This is the fixed member of a sliding server rail, at most 680 mm long, on which a moving channel runs on two rows of 2.5 mm balls, 25.2 mm above and below the centre line and 5.75 mm in front of the member's back. Measured from its front end, the drawn-out server presses 650 N on the lower row at 16 to 76 mm and lifts the upper row with 450 N at 220 to 280 mm, while a stop plate on the floor at 229 to 288 mm takes 300 N forwards. A front bracket is fixed at 8 and 20 mm, cage posts with 2.5 mm shanks stand at 4.5 and 452.5 mm, a 3 mm depth pin at 431 mm and a cable-arm seat at 641 mm; a bracket slides flat along the back, and the channel's stop passes 1.5 mm in front of that back, for 300 strokes indoors and 100,000 rails a year.

One section all along, 649 mm long, suits roll forming, so the member is 1.2 mm S355 strip, zinc plated after the stop plate is welded in. The member ends 8 mm behind the centres of the arm seat's rivets.

Each edge curls round its balls at 1.27 mm radius, from 30 degrees behind their centres to 45 degrees in front. One groove therefore takes the weight and also keeps the channel from leaving sideways. For 300 strokes the grooves need no hardening.

Two things slide past the floor, and they decide the holes. The bracket lies on the back, so the cage posts and the arm seat's rivets are countersunk there. The channel's stop clears the floor by only 0.3 mm, so the depth pin is countersunk on the inside instead. These holes are drilled, since the roll line can't coin them.

The model, in CadQuery:

```python
"""Outer member right.

x runs up from the centre line, y to the rear from 27 mm ahead of the front end, z from the back toward the balls.
"""

from math import cos, radians, sin
import cadquery as cq

MIDDLE_STROKE = 328
OUTER_T = 1.2
MIDDLE_T = 1.2
BEND_R = 1.0
RACE_R = 1.27
BALL_Z = 5.75
INNER_BALL_X = 19.4
RACE_ANGLE, LIP_ANGLE, LAND = 30, 45, 0.2  # how far a raceway wraps the ball; flat between bends
SIN, COS = sin(radians(RACE_ANGLE)), cos(radians(RACE_ANGLE))
FOLD_X = INNER_BALL_X + (RACE_R + MIDDLE_T + BEND_R) * COS - LAND * SIN
OUTER_BALL_X = 2 * FOLD_X - INNER_BALL_X
FRONT = 27
OUTER_REAR = 676
RIVET_D = 4
SINK_DEPTH = 0.6
FIT = 0.1
FRONT_RIVETS = [(x, y) for x in (-8, 8) for y in (35, 47)]
SOCKET_RIVETS = [(-15, 668), (15, 668)]
BUFFER_STROKE = 6
OUTER_CAGE_L = 272
OUTER_CAGE_REAR = 475
POST_D = 4
POST_SHANK_D = 2.5
POST_INSET = 2.8
CAGE_PLAY = 2.5
DEPTH_STOP = (9, 458)
DEPTH_SHANK_D = 3


def polar(center, length, angle):
    return (center[0] + length * cos(radians(angle)), center[1] + length * sin(radians(angle)))


def channel(ball_x, lip_angle, t, front, rear):
    """Rolled member: its section runs from the centre line through the bends to the lip of a raceway."""
    ball = (ball_x, BALL_Z)
    reach = RACE_R + t + BEND_R
    shoulder = (ball_x + reach * COS - LAND * SIN, BALL_Z - reach * SIN - LAND * COS)
    corner = (shoulder[0] - 2 * BEND_R - t, t + BEND_R)
    race_mid = (lip_angle - RACE_ANGLE) / 2
    bend_end, bend_mid = 180 - RACE_ANGLE, 180 - RACE_ANGLE / 2
    half = (
        cq.Workplane("XZ", origin=(0, front, 0))
        # outside, from the centre line up to the lip
        .moveTo(0, 0)
        .lineTo(corner[0], 0)
        .threePointArc(polar(corner, BEND_R + t, -45), polar(corner, BEND_R + t, 0))
        .lineTo(*polar(shoulder, BEND_R, 180))
        .threePointArc(polar(shoulder, BEND_R, bend_mid), polar(shoulder, BEND_R, bend_end))
        .lineTo(*polar(ball, RACE_R + t, -RACE_ANGLE))
        .threePointArc(polar(ball, RACE_R + t, race_mid), polar(ball, RACE_R + t, lip_angle))
        # inside, from the lip back to the centre line
        .lineTo(*polar(ball, RACE_R, lip_angle))
        .threePointArc(polar(ball, RACE_R, race_mid), polar(ball, RACE_R, -RACE_ANGLE))
        .lineTo(*polar(shoulder, BEND_R + t, bend_end))
        .threePointArc(polar(shoulder, BEND_R + t, bend_mid), polar(shoulder, BEND_R + t, 180))
        .lineTo(*polar(corner, BEND_R, 0))
        .threePointArc(polar(corner, BEND_R, -45), polar(corner, BEND_R, -90))
        .lineTo(0, t)
        .close()
        .extrude(front - rear)
    )
    return half.mirror("YZ", union=True)


def rivet_holes(member, plane, places, d):
    """For flush rivets; in the rolled members they are drilled, not coined."""
    return (
        member.copyWorkplane(cq.Workplane(plane))
        .pushPoints(places)
        .cskHole(d + FIT, d + 2 * SINK_DEPTH, 90)
    )


def cage_posts(row, ball_x, rear, length, stroke):
    x, gap = row * (ball_x - POST_INSET), CAGE_PLAY + POST_D / 2
    return [(x, rear - length - stroke / 2 - gap), (x, rear + gap)]


OUTER_POSTS = [at for row in (1, -1) for at in cage_posts(row, OUTER_BALL_X, OUTER_CAGE_REAR, OUTER_CAGE_L, MIDDLE_STROKE + BUFFER_STROKE)]

floor = cq.Plane(origin=(0, 0, OUTER_T), xDir=(1, 0, 0), normal=(0, 0, 1))
underside = cq.Plane(origin=(0, 0, 0), xDir=(1, 0, 0), normal=(0, 0, -1))  # its y runs to the front

member = channel(OUTER_BALL_X, LIP_ANGLE, OUTER_T, FRONT, OUTER_REAR)
member = member.copyWorkplane(cq.Workplane(floor)).pushPoints(FRONT_RIVETS).hole(RIVET_D + FIT)
for places, d in ((SOCKET_RIVETS, RIVET_D), (OUTER_POSTS, POST_SHANK_D)):
    member = rivet_holes(member, underside, [(x, -y) for x, y in places], d)
member = rivet_holes(member, floor, [DEPTH_STOP], DEPTH_SHANK_D)  # the stop post passes over this rivet

result = member
```
